On the tail of a small quadcopter, a dark panel hides a red lamp until it lights, so that the pilot can see the heading. Coordinates in mm from a point on the deck's centre line; tail +x, deck face z 0.

- The opening in the surrounding trim, half outline: (−8.4, 11.5), (−0.4, 15.5), (12.5, 13.4), (13.1, 0), enlarged by about 0.1. The trim is 1.0 thick.
- A raised spine fills the middle: half width 15.4 at x −26.7, 8.8 at x 8.4, where it ends; at the deck its walls stand about 0.16 inside these lines.
- The lamp shines up through a 3 × 10 window centred at (10.6, 0).
- Deck 1.0 thick, with 1.4 holes at (0.5, ±12.9) and (10.7, ±7.4).
- Knocks from furniture; no loose pieces for a child.
- Yearly need: 200,000.

The panel must pass light, look dark when unlit and survive knocks. Smoked polycarbonate does all three without paint.

In plan it is a U that wraps the end of the spine and lies wholly over the lamp's window, so no bare hole shows. It keeps about 0.1 mm from the trim along the sides and the tail end. The U's two tips are cut blunt, 0.8 mm wide, and stop about 1.3 mm short of the points where the trim meets the spine.

The top is part of a sphere of 160 mm radius. It would peak 1.85 mm above the deck and falls to about the trim's 1.0 mm along the sides, but only to 1.4 mm at the middle of the tail end. The dome catches the light, and the side edges offer little to pick at.

Four 1.2 mm pegs go through the deck and are staked to heads of 2.0 mm. They stand clear of the lamp's window, so neither pegs nor heads shade it. The underside is flat and the mould opens straight.

The part in build123d (millimetres):

```python
"""Tail inset."""

import math
from build123d import *

SEAM = 12.7  # shells, arms and pods all part at this height
WALL = 1.0
SHELL_DRAFT = 1.5
NOSE_X = -40.3
FRONT = [(NOSE_X, 12.4, 5), (-32.6, 18.4, 5), (-10.1, 17.3, 0.5), (-8.7, 15.4, 0.5)]
SPINE = [*FRONT, (26.4, 8.8, 3.6)]
DECK_X = 18
DECK_Z = 18.9
INSET = [(9.6, 11.5, 0), (17.6, 15.5, 0.5), (30.5, 13.4, 2.8), (31.1, 0, 130)]
PANEL_T = 1.0
PANEL_GAP = 0.1
DOME_R, DOME_X, DOME_RISE = 160, 19.5, 0.85  # the inset's top
INSET_PEGS = [(18.5, 12.9), (18.5, -12.9), (28.7, 7.4), (28.7, -7.4)]
PEG_D = 1.2
PEG_HEAD_D = 2.0
PEG_HEAD_T = 0.6
DOWN = (Align.CENTER, Align.CENTER, Align.MAX)


def tan(degrees):
    return math.tan(math.radians(degrees))


def plan(half, inset=0.0, z=0.0):
    """The face inside a half outline and its mirror image, moved in by inset, at height z."""
    corners = [(x, -y, r) for x, y, r in half if y] + half[::-1]
    points, spots = [Vector(x, y) for x, y, _ in corners], []
    for k, (_, _, r) in enumerate(corners):
        a, b = (points[k] - points[k - 1]).normalized(), (points[(k + 1) % len(points)] - points[k]).normalized()
        inward = (a + b).rotate(Axis.Z, 90) / (1 + a.dot(b))
        spots.append((points[k] + inward * inset, r and max(r - math.copysign(1, a.cross(b).Z) * inset, min(r, 0.6))))
    with BuildSketch() as face:
        Polygon(*(p for p, _ in spots), align=None)
        for p, r in spots:
            if r:
                fillet(face.vertices().sort_by_distance(p)[0], r)
    return face.face().moved(Location((0, 0, z)))


def deck_plan(half, inset):
    """A plan in the frame of the deck, at the size that the drafted walls have there."""
    return plan(half, inset + (DECK_Z - SEAM) * tan(SHELL_DRAFT)).moved(Location((-DECK_X, 0, 0)))


def pegs(spots, staked):
    """Pegs through the deck, staked flat or as moulded (the same volume)."""
    with BuildPart() as part:
        with Locations(*((x - DECK_X, y, 0) for x, y in spots)):
            Cylinder(PEG_D / 2, WALL + (0 if staked else PEG_HEAD_T * (PEG_HEAD_D / PEG_D) ** 2), align=DOWN)
            if staked:
                with Locations((0, 0, -WALL)):
                    Cylinder(PEG_HEAD_D / 2, PEG_HEAD_T, align=DOWN)
    return part.part


staked = True

with BuildPart() as inset:
    with BuildSketch():
        add(deck_plan(INSET, -0.15))
        add(deck_plan(SPINE, -PANEL_GAP - 0.05), mode=Mode.SUBTRACT)
        with Locations((INSET[0][0] + 1.8 - DECK_X, 0)):
            Rectangle(10, 40, align=(Align.MAX, Align.CENTER), mode=Mode.SUBTRACT)
    extrude(amount=2 * PANEL_T)
    with Locations(Location((DOME_X - DECK_X, 0, PANEL_T + DOME_RISE - DOME_R), (0, 90, 180))):
        Sphere(DOME_R, mode=Mode.INTERSECT)
    add(pegs(INSET_PEGS, staked))

result = inset.part
```
